Front half of a walking robot's torso, 10,000 a year. Datum: x from the middle, y up from the floor, z forward from the joint with the back shell. The joint is 117 mm wide at y 315 and 98 at y 265, where it ends over the hips.

It carries:
- inner frame, seats at z 16.2: (±35, 341.5), (±44, 278), (±9, 231)
- window 70 x 45 x 1.5 on 0.3 tape, centre y 297, face z 52
- display 60.3 x 42.7 behind it, centred at x 2.7; retainer seats (±35.7, 278 and 316), z 39.8
- motion sensor, 10.4 dome, y 342.5; seats x ±9, z 27
- microphone, 5.4 across, y 325.5
- belly window 34 x 12.6, y 255; sensor seats x ±23, z 35.5

Clear the turning shoulder hubs (21.8 across, y 328), the neck hub (26.5) and the hips, which swing below y 243, and beyond x ±16 up to y 255, to z 25. In a forward fall 2.1 kg lands on the screen's surround.

One visible piece has to locate a screen, three sensors and a frame. Injection-moulded ABS does that with bosses in the same shot. The wall is 2 mm, with the flanks drafted 1° so that the shell leaves the mould forwards.

The screen's surround stands out as a hollow box, 77.5 x 52 mm at its face, because it lands first in a fall. The window lies flush in a recess 1.8 mm deep. Behind it a 1.5 mm ledge separates window and display, and short ribs locate the panel off-centre.

Six long posts, 4.8 mm at the tip, reach back to the frame. Their holes are cored for 2.2 mm tapping screws. The hub openings are 23 and 27.4 mm, so nothing rubs. Each flank is cut out in a round arch over its hip. Fins inside the flanks reach into the back shell and line the two up.

The part in CadQuery (millimetres):

```python
"""Chest shell."""

import math
import cadquery as cq

SHOULDER_Z = 328
WALL = 2
DRAFT = 1
LEAN = 0.6
PLAY = 0.15  # a side, in pockets
COVE = 0.9
BOSS_D = 4.8
PILOT_D = 1.8
HUB_WAIST = 21.7
TORSO_RIM = [(0, 353), (24, 352), (44, 348.8), (57.5, 344.6), (62, 334), (60, 317), (54.8, 293), (50.4, 272), (46.8, 253)]
CHEST_RIM = TORSO_RIM + [(45, 240), (37, 227.5), (25.5, 216), (13, 209), (0, 207)]
CHEST_FACE = [(0, 314, 2.1), (7, 314, 2.1), (13, 313, 2.2), (17, 311.5, 2.3), (19, 309, 2.5), (19.5, 305, 2.6), (19.5, 301, 2.8), (19, 297, 3.1),
              (18, 294, 3.4), (16, 291.5, 3.3), (13, 290, 3), (9, 289, 2.7), (5, 288.5, 2.5), (0, 288.5, 2.4)]
BELLY_ROWS = [(0, 290, 0, 266, 2), (26, 286, 5, 265.5, 2), (39, 270, 9, 263, 2.2), (40, 252, 10, 259, 2.2), (32, 237, 8, 255.5, 2.1), (18, 226.5, 4.5, 253.5, 2), (0, 223, 0, 253, 2)]
CHEST_DEPTH, BELLY_FOOT, BELLY_DEPTH = 47, 30.5, 47.5  # when it topples, chest or back meets the floor before the head does
CHEST_STRETCH = 1.16  # the neck's base and the hips' arches reach so much further out on the chest than on the back
FLANK_X = 58.5
NECK_BASE = [(0, 357.2), (13, 355.8), (17.7, 355.2), (21, 353.9), (26, 351.2), (31, 345.5), (35, 337.5), (36.5, 329)]  # radius, height
NECKLINE, NECKLINE_STEP = (28.3, 23.7), 0.9  # the chest steps down to the neck's base along half an ellipse
NECK_TOP, NECK_ROOM = 356, 27.4
ARCH_Z, ARCH_DEEP = 243, 25.5  # the hips swing under the flanks, between the two aprons
ARCH_TOP, ARCH_BULGE = 265, 29  # each flank is cut out in a round arch over its hip
SCREEN_Z, SCREEN_FACE, SCREEN_FRAME, SCREEN_ROOT = 297, 52, (77.5, 52), 19
SILL_RIBS, SILL_RIB = (-34.5, -11.5, 11.5, 34.5), 1.3  # under the frame's lower edge
WINDOW, WINDOW_R, WINDOW_THICK, TAPE, LIT = (70, 45), 2, 1.5, 0.3, (50, 37.5)
DISPLAY, DISPLAY_X = (60.3, 42.7, 3.6), 2.7
LEDGE = SCREEN_FACE - WINDOW_THICK - TAPE - 1.5
SCREEN_SCREWS = [(x, SCREEN_Z + y) for x in (-35.7, 35.7) for y in (-19, 19)]
RETAINER_Z = 38.2
DOME_Z = 342.5
DOME_D = 10.4
DOME_SEAT = 30.5
DOME_SCREWS, DOME_BOARD_Z = [(-9, DOME_Z), (9, DOME_Z)], 26
MIC_Z, MIC_D, MIC_SEAT = 325.5, 5.4, 42
OVAL_Z = 255
OVAL = (17, 6.3)
OVAL_SEAT = 40
RANGER_SCREWS, RANGER_Z = [(-23, OVAL_Z), (23, OVAL_Z)], 34
FRAME_FRONT = -16.2
FRAME_SCREWS = [(s * x, y) for s in (-1, 1) for x, y in ((35, 341.5), (44, 278), (9, 231))]  # into the chest
FRAME_PILOT = {341.5: 10, 278: 16, 231: 20}  # each boss is cored down to the chest's wall

UPRIGHT = cq.Plane((0, 0, 0), (0, 0, -1), (0, 1, 0))  # its z runs up the torso
ACROSS = cq.Plane.named("YZ")  # its z runs across the torso, its x up, its y out of the shell


def slope(degrees):
    return math.tan(math.radians(degrees))


def block(x0, x1, y0, y1, z0, z1):
    low = [min(pair) for pair in ((x0, x1), (y0, y1), (z0, z1))]
    return cq.Solid.makeBox(abs(x1 - x0), abs(y1 - y0), abs(z1 - z0), cq.Vector(*low))


def pane(size, radius, z0, z1):
    """A plate with rounded corners, centred on the screen."""
    return cq.Workplane("XY", origin=(0, SCREEN_Z, z0)).rect(*size).extrude(z1 - z0).edges("|Z").fillet(radius).val()


def pin(x, y, root, tip, d, draft=0.0, on=cq.Plane.named("XY")):
    """A boss or a hole, d across at its tip; with draft it grows toward its root."""
    start = cq.Plane((x, y, root), (0.8, 0.6, 0), (0, 0, tip - root))
    high = abs(tip - root)
    if draft:
        body = cq.Solid.makeCone(d / 2 + high * slope(draft), d / 2, high)
    else:
        body = cq.Solid.makeCylinder(d / 2, high)
    return body.moved(cq.Location(on) * cq.Location(start))


def pilot(x, y, mouth, end):
    """The cored hole that a tapping screw bites into."""
    return pin(x, y, mouth, end, PILOT_D - 2 * abs(end - mouth) * slope(LEAN), LEAN)


def oval_pin(y, size, root, tip):
    """An oval boss or hole on the middle line, of that size at its tip."""
    grow = abs(tip - root) * slope(DRAFT)
    return (
        cq.Workplane("XY", origin=(0, y, root))
        .ellipse(size[0] + grow, size[1] + grow)
        .workplane(offset=tip - root)
        .ellipse(*size)
        .loft()
        .val()
    )


def drawn_in(points, inset):
    """The right half of a symmetric outline, drawn in by inset."""
    ring = [cq.Vector(*p) for p in [(-points[1][0], points[1][1]), *points, (-points[-2][0], points[-2][1])]]
    way = inset * math.copysign(1, points[0][1] - points[-1][1])
    along = [((b - a).normalized() + (c - b).normalized()).normalized() for a, b, c in zip(ring, ring[1:], ring[2:])]
    return [(x + way * t.y, y - way * t.x) for (x, y), t in zip(points, along)]


def contour(half, z):
    """A closed, symmetric curve through the points of its right half."""
    ring = [*half[::-1], *[(-x, y) for x, y in half[1:-1]]]
    curve = cq.Edge.makeSpline([cq.Vector(x, y, z) for x, y in ring], periodic=True, parameters=list(range(len(ring) + 1)))
    return cq.Wire.assembleEdges([curve])


def dome(rows, high, inset=0.0, below=0.0):
    """A pillow on z = 0. Each row is a point of its rim, the point of its flat top that this rises to, and how full the curve between them is (2: an ellipse)."""
    rim = drawn_in([r[:2] for r in rows], inset)
    top = drawn_in([r[2:4] for r in rows], inset / 4)
    sections = []
    for rise in (0, 0.08, 0.17, 0.34, 0.5, 0.64, 0.76, 0.86, 0.93, 0.975, 0.997):
        z = rise / 0.997 * (high - inset + below) - below
        half = []
        for (x0, y0), (x1, y1), row in zip(rim, top, rows):
            lean = slope(1.5) * high / math.hypot(x0 - x1, y0 - y1)
            out = (1 - max(z / (high - inset) * 0.997, 0) ** row[4]) ** (1 / row[4]) * (1 - lean * z / high)
            half.append((x1 + (x0 - x1) * out, y1 + (y0 - y1) * out))
        sections.append(contour(half, z))
    return cq.Solid.makeLoft(sections)


def trunk(inset=0.0):
    """The chest on z = 0, with the neckline, the belly and the flat flanks; with inset, the room inside."""
    rows = [(*rim, *face) for rim, face in zip(CHEST_RIM, CHEST_FACE)]
    below = float(bool(inset))
    base = [(r, z - 1.1 * inset) if z > 350 else (r - inset, z - inset * 0.3) for r, z in NECK_BASE]
    neck = (
        cq.Workplane("XY")
        .moveTo(*base[0])
        .lineTo(*base[1])
        .spline(base[2:], includeCurrent=True)
        .lineTo(base[-1][0] - 4, 321)
        .lineTo(0, 321)
        .close()
        .revolve(180, (0, 0, 0), (0, -1, 0))
        .val()
        .transformGeometry(cq.Matrix([[1, 0, 0, 0], [0, 1, 0, 0], [0, 0, CHEST_STRETCH, 0]]))
    )
    side = FLANK_X - inset
    low, high = side + 5 * slope(DRAFT), side - 60 * slope(DRAFT)
    flanks = (
        cq.Workplane("XZ", origin=(0, 400, 0))
        .polyline([(-low, -5), (low, -5), (high, 60), (-high, 60)])
        .close()
        .extrude(200)
        .val()
    )
    belly = dome(BELLY_ROWS, BELLY_DEPTH - BELLY_FOOT, inset).moved(cq.Location((0, 0, BELLY_FOOT)))
    neckline = oval_pin(NECK_TOP, (NECKLINE[0] + inset, NECKLINE[1] + inset / 2), 60, -2)
    neckline = neckline.cut(dome(rows, CHEST_DEPTH, inset + NECKLINE_STEP, 1.5))
    return dome(rows, CHEST_DEPTH, inset, below).intersect(flanks).cut(neckline).fuse(neck, belly)


def hip_arch():
    deep, bulge = CHEST_STRETCH * ARCH_DEEP, CHEST_STRETCH * ARCH_BULGE
    side = (
        cq.Workplane("YZ", origin=(33, 0, 0))
        .polyline([(ARCH_Z - 5, -3), (ARCH_TOP + 0.5, -3), (ARCH_TOP - 2, bulge), (ARCH_Z + 6.5, bulge), (ARCH_Z, deep), (ARCH_Z - 5, deep - 1)])
        .close()
        .extrude(80 - 33)
        .edges(cq.selectors.NearestToPointSelector((56.5, ARCH_TOP - 2, bulge)))
        .fillet(11)
        .edges(cq.selectors.NearestToPointSelector((56.5, ARCH_Z + 6.5, bulge)))
        .fillet(8)
        .val()
    )
    between = (
        cq.Workplane("XY", origin=(0, (190 + ARCH_Z + 2) / 2, -3))
        .rect(160, ARCH_Z + 2 - 190)
        .extrude(deep + 3, taper=1.2)
        .val()
    )
    return between.fuse(side, side.mirror("YZ"))


def hub_openings():
    """The three hubs run in bearings of the frame, and pass the shells clear."""
    shoulders = [pin(SHOULDER_Z, 0, s * (FLANK_X - 4), s * (FLANK_X + 1), HUB_WAIST + 1.3, on=ACROSS) for s in (-1, 1)]
    return shoulders + [pin(0, 0, NECK_TOP - 5, NECK_TOP + 4, NECK_ROOM, on=UPRIGHT)]


def screen_frame(inset=0.0):
    flare = 4
    inward = inset - SCREEN_ROOT * slope(flare)
    root = cq.Sketch().rect(SCREEN_FRAME[0] - 2 * inward, SCREEN_FRAME[1] - 2 * inward).vertices().fillet(3.4 - inward)
    return (
        cq.Workplane("XY", origin=(0, SCREEN_Z, SCREEN_FACE - SCREEN_ROOT))
        .placeSketch(root)
        .extrude(SCREEN_ROOT - inset * (SCREEN_FACE - LEDGE) / WALL, taper=flare)
    )


def chest_windows():
    """What the chest's outside opens on: screen, motion sensor, microphone and belly window."""
    seat = SCREEN_FACE - WINDOW_THICK - TAPE
    return [pane((WINDOW[0] + 2 * PLAY, WINDOW[1] + 2 * PLAY), WINDOW_R + PLAY, seat, SCREEN_FACE + 1),
            pane((LIT[0] + 2.4, LIT[1] + 2.4), 2.2, LEDGE - 0.3, SCREEN_FACE),
            pin(0, DOME_Z, SCREEN_FACE, DOME_SEAT - 0.3, DOME_D + 0.2, LEAN), pin(0, MIC_Z, SCREEN_FACE, MIC_SEAT - 0.3, 1.3),
            oval_pin(OVAL_Z, (OVAL[0] + 0.1, OVAL[1] + 0.1), SCREEN_FACE, OVAL_SEAT + 1.7)]


def rim_fins(fin):
    """Fins inside the chest's flanks; their tips stand inside the back and line the two up."""
    fins = []
    for a, b in zip(TORSO_RIM[5:7], TORSO_RIM[6:8]):
        middle = ((a[0] + b[0]) / 2, (a[1] + b[1]) / 2, 0)
        placed = fin.moved(cq.Location(middle, (0, 0, 1), math.degrees(math.atan2(b[0] - a[0], a[1] - b[1]))))
        fins += [placed, placed.mirror("YZ")]
    return fins


def together(shapes):
    return cq.Workplane("XY").newObject(shapes)


sill = SCREEN_Z - SCREEN_FRAME[1] / 2
sill_ribs = (
    cq.Workplane("XY", origin=(0, sill - 0.65, SCREEN_FACE - SCREEN_ROOT + 1))
    .pushPoints([(x, 0) for x in SILL_RIBS])
    .rect(SILL_RIB + 0.4, 2.5)
    .extrude(SCREEN_ROOT - 2.5, taper=DRAFT)
)
frame = screen_frame().faces(">Z").edges().fillet(0.9).union(sill_ribs)
screen_room = screen_frame(WALL).faces(">Z").edges().fillet(COVE)

inner = [pin(x, y, SCREEN_FACE, RETAINER_Z + 1.6, BOSS_D, LEAN) for x, y in SCREEN_SCREWS]
posts = [pin(x, y, SCREEN_FACE, -FRAME_FRONT, BOSS_D, LEAN) for x, y in FRAME_SCREWS]
inner += [pin(x, y, SCREEN_FACE, RANGER_Z + 1.5, BOSS_D, LEAN) for x, y in RANGER_SCREWS]
inner += [pin(0, DOME_Z, SCREEN_FACE, DOME_SEAT, DOME_D + 3, LEAN), pin(0, MIC_Z, SCREEN_FACE, MIC_SEAT - 3, MIC_D + 2.4)]
inner += [pin(x, y, SCREEN_FACE, DOME_BOARD_Z + 1, BOSS_D, LEAN) for x, y in DOME_SCREWS]
inner += [oval_pin(OVAL_Z, (OVAL[0] + 1.7, OVAL[1] + 1.7), SCREEN_FACE, OVAL_SEAT + 2)]
inner += [block(DISPLAY_X + s * (DISPLAY[0] / 2 + PLAY), DISPLAY_X + s * (DISPLAY[0] / 2 + 1.4), SCREEN_Z - 12, SCREEN_Z + 12, LEDGE - 2.8, LEDGE + 1) for s in (-1, 1)]
inner += [block(x - 0.7, x + 0.7, SCREEN_Z + s * (DISPLAY[1] / 2 + PLAY), SCREEN_Z + s * 26, LEDGE - 2.8, LEDGE + 1) for x in (-20, 20) for s in (-1, 1)]
fin = cq.Workplane(cq.Plane((0, 0, 24), (1, 0, 0), (0, 0, -1))).center(-2.05, 0).rect(4.1, 1.6).extrude(25, taper=LEAN).val()
room = trunk(WALL).fuse(screen_room.val()).cut(*inner, *posts, *rim_fins(fin))

pockets = [pin(0, MIC_Z, MIC_SEAT, MIC_SEAT - 3, MIC_D)]
pockets += [pilot(x, y, RETAINER_Z + 1.6, LEDGE) for x, y in SCREEN_SCREWS]
pockets += [pilot(x, y, -FRAME_FRONT, FRAME_PILOT[y] - FRAME_FRONT) for x, y in FRAME_SCREWS]
pockets += [pilot(x, y, RANGER_Z + 1.5, RANGER_Z + 9.5) for x, y in RANGER_SCREWS]
pockets += [pilot(x, y, DOME_BOARD_Z + 1, DOME_BOARD_Z + 7.2) for x, y in DOME_SCREWS]

shell = (
    cq.Workplane(obj=trunk())
    .union(frame)
    .cut(together([room]))
    .cut(together([hip_arch().cut(*posts), *hub_openings(), *chest_windows()]))
    .cut(together(pockets))
    .union(together(rim_fins(block(-3.8, -2.4, -0.55, 0.55, -2, 0.5))))
)

result = shell
```
